A coolant unit's pipes end in ISO 2852 clamp joints, and this is the piece that is welded on to make such an end. Nine a unit, 18,000 a year.

One end is butt welded to 38 x 1.5 mm stainless tube, or once a unit to a valve of the same outside diameter. The other faces its twin across a gasket with a 1.6 mm gap. The flange is 50.5 mm in diameter with a 20 degree back. The gasket's bead runs on a 43.5 mm circle and has a 1 mm radius. The hinged clamp that wedges the two together is 16 mm wide over the joint, and its jaws must not touch the weld. Inside is water or 25% glycol at up to 10 bar and 55 °C.

Most of this shape belongs to the joint standard; my choice is the length behind the flange. The clamp covers 8 mm either side of the joint's middle, or 7.2 mm behind the face. I make the piece 21.5 mm long, which leaves 14 mm between jaw and weld, enough for the torch and for a bead that stands slightly proud.

It is turned from 316 hollow bar, which matches the tube for welding, and the face and bead groove are finished on the lathe too. The bore is 35 mm and the outside 38 mm, so it meets the tube without a step. The rim is 2.85 mm thick, and the 20 degree cone behind it runs down to the tube's diameter. The groove is 0.8 mm deep, so the bead centres the gasket.

At 10 bar the joint is pushed apart by π/4 x 43.5² x 1.0 = 1,490 N. Over the tube's 172 mm² of metal that is 9 MPa.

The model, in OpenSCAD:

```openscad
// Ferrule.

$fn = 96;

TUBE = 38;
WALL = 1.5;
BORE = TUBE - 2 * WALL;
FLANGE = 50.5;
RIM = 2.85;
TAPER = 20;
FERRULE = 21.5;
BEAD_D = 43.5;
BEAD = 0.8;

// Outline from the tube to the face of a clamp flange at z.
function ferrule(z) =
    let (foot = RIM + (FLANGE - TUBE) / 2 * tan(TAPER))
    [[TUBE / 2, z - foot], [FLANGE / 2, z - RIM], [FLANGE / 2, z]];

module bead_groove(z) {
    translate([BEAD_D / 2, z + 1 - BEAD])
        circle(r = 1);
}

FERRULE_OUT = concat([[TUBE / 2, 0]], ferrule(FERRULE));

rotate_extrude()
    difference() {
        polygon(concat(FERRULE_OUT, [[BORE / 2, FERRULE], [BORE / 2, 0]]));
        bead_groove(FERRULE);
    }
```
